- One of two landing skids, left and right, under a 114 g quadcopter that lands on grass and may fall level from 1 m.
- Datum: midway between the two sockets that hold it, at their mouths; y fore and aft, x outward, z up, mm.
- Sockets in the body's belly: at y ±37.5, each 3.0 (x) by 3.9 (y), 6 deep, open at the top so that something can catch on the rim.
- Round each mouth the belly has a notch 6.4 wide in y, 4.7 deep, from x -1.8 outward, open toward the flank.
- Ground: z -51.7. The aircraft should stand clearly wider than its body, whose flank is at x 7.4.
- Fitted by hand from below, after the body is closed.
- 200,000 a year.

A fall is best taken by something that bends, so the skid is a polypropylene loop: two legs and a 70 mm rail, leaning 27° outward from knees at the belly. The lean puts the rail about 30 mm outside the sockets and lets the legs flex. They don't spring back from every fall: 1 m brings 0.114 x 9.81 x 1 = 1.1 J. A leg 48 mm long, with a second moment of area of about 22 mm⁴, reaches polypropylene's yield, about 33 MPa, under 5 N across it and 7 mm of bend. That is 0.017 J, or 0.07 J for all four, so a fall from 1 m takes the legs past yield and can leave them splayed. Thicker walls won't cure that: even a solid bar of this size takes less than three times as much. The skid must therefore be sold as a spare too. With the body open, the barbs are pinched together from above and the old one comes out.

The bar is a channel, 5.8 wide and 5.2 deep, with 0.72 mm walls. That is much stiffer than a flat strip of the same mass, and being open on one face it moulds without a core slide, drawn square to the loop's plane.

Each peg is 2.9 x 3.8 mm and split into two prongs by a 1.4 mm slit. A 0.5 mm barb on each hooks over the socket's rim. Going in, a prong 1.2 mm thick bends 0.45 mm over 5.4 mm, a strain of about 2.8%, which polypropylene takes once without harm. The prongs' tips, 1.6 mm beyond the catch, move about 0.65 mm, and the slit leaves 0.7 mm for each. A slit of 1.2 mm would leave only 0.6 mm: the tips would meet just before the barbs are through, and the push would turn stiff. A web inside the knee ties the peg to the channel.

The part in build123d (millimetres):

```python
"""Skid. Here x runs down the legs and z out of the loop's plane. The brief's datum lies at (-9.35, 0, -3.29), and its axes are turned as KNEE is."""

import math
from functools import cache
from build123d import *

SIDES = (1, -1)
PP_WALL = 0.72
DRAFT = 0.75
PLAY = 0.1
LEAD_IN = 0.3
SKID_SPAN = 75
SKID_RAIL = 70
SKID_LEG = 47.5
SKID_LEAN = 27
SKID_W, SKID_H, SKID_EDGE_R, SKID_CORNER_R, KNEE_R, KNEE_X, SKID_STUB = 5.8, 5.2, 2.4, 5, 3, 25, 6
PEG_T, PEG_W, PEG_L, PEG_PLAY, PEG_TIP, SKID_WEB = 3, 3.8, 6, 0.1, 1.6, 5
PEG_SLIT = 1.4  # the prongs' tips close it by 1.3 as the barbs go in
PEG_SLIT_Z = 1.4
PEG_BARB = 0.5
PEG_X = KNEE_X - SKID_STUB + PEG_T / 2


def tan(degrees):
    return math.tan(math.radians(degrees))


def polar(radius, degrees):
    return radius * math.cos(math.radians(degrees)), radius * math.sin(math.radians(degrees))


def rib(at, size, root, tip, angle=0, mode=Mode.ADD):
    """A rib or cored pocket along z, of that size (x, y) at its tip and wider toward its root."""
    more = 2 * abs(tip - root) * tan(DRAFT)
    with BuildPart(mode=Mode.PRIVATE) as wedge:
        with BuildSketch():
            Rectangle(size[0] + more, size[1] + more)
        extrude(amount=abs(tip - root), taper=DRAFT)
    add(Plane((*at, root), x_dir=(*polar(1, angle), 0), z_dir=(0, 0, tip - root)) * wedge.part, mode=mode)


def skid_section(inset=0):
    """The channel's outside, or its hollow, across the skid's plane."""
    with BuildSketch(Plane.YZ) as section:
        Trapezoid(SKID_W - 2 * inset, SKID_H - inset, 86, align=(Align.CENTER, Align.MIN))
        fillet(section.vertices().group_by(Axis.Y)[-1], SKID_EDGE_R - inset)
    return section.sketch


def skid_bar(inset):
    knee = Axis((0, 0, -KNEE_R), (0, -1, 0))
    with BuildPart() as bar:
        with BuildLine() as path:
            FilletPolyline((0, SKID_SPAN / 2), (2, SKID_SPAN / 2), (SKID_LEG, SKID_RAIL / 2), (SKID_LEG, -SKID_RAIL / 2), (2, -SKID_SPAN / 2), (0, -SKID_SPAN / 2), radius=SKID_CORNER_R)
        sweep(Pos(0, SKID_SPAN / 2) * skid_section(inset), path.line)
        for end in SIDES:
            start = Pos(0, end * SKID_SPAN / 2) * skid_section(inset)
            revolve(start, knee, 90 - SKID_LEAN)
            extrude(start.rotate(knee, 90 - SKID_LEAN), -SKID_STUB)
    return bar.part


KNEE = Pos(0, 0, -KNEE_R) * Rot(0, SKID_LEAN - 90, 0)


def skid_peg():
    """Upright, from the top of the knee: solid where it enters its socket, then two prongs with a barb each."""
    side, catch = PEG_W / 2, PEG_L + PLAY
    with BuildPart() as peg:
        with BuildSketch(Plane.YZ):
            Polygon((0, -2.3), (side, -2.3), (side, catch), (side + PEG_BARB, catch), (side + PEG_BARB, catch + 0.3), (side - LEAD_IN, catch + PEG_TIP),
                    (PEG_SLIT / 2, catch + PEG_TIP), (PEG_SLIT / 2, PEG_SLIT_Z), (0, PEG_SLIT_Z), align=None)
            with Locations((0, PEG_SLIT_Z)):
                Circle(PEG_SLIT / 2, mode=Mode.SUBTRACT)
            mirror(about=Plane.YZ)
        extrude(amount=(PEG_T - PEG_PLAY) / 2, both=True)
    return peg.part


@cache
def make_skid():
    with BuildPart() as hollow:
        add(skid_bar(PP_WALL))
        with BuildPart(mode=Mode.SUBTRACT):  # a web ties each peg to its knee
            for end in SIDES:
                rib((0, end * SKID_SPAN / 2), (4 * SKID_STUB, PP_WALL), SKID_H, -KNEE_R - SKID_STUB)
            with BuildSketch(Plane.XZ):
                Polygon((0, 0), (SKID_WEB, SKID_H), (-SKID_LEG, SKID_H), (-SKID_LEG, -SKID_LEG), (0, -SKID_LEG), align=None)
            extrude(amount=SKID_SPAN, both=True, mode=Mode.INTERSECT)
    with BuildPart() as skid:
        add(skid_bar(0))
        peg = KNEE * Pos(PEG_X - KNEE_X, SKID_SPAN / 2, KNEE_R + SKID_H) * skid_peg()
        add([peg, mirror(peg, Plane.XZ, mode=Mode.PRIVATE)])
        add(hollow.part, mode=Mode.SUBTRACT)
    return skid.part


result = make_skid()
```
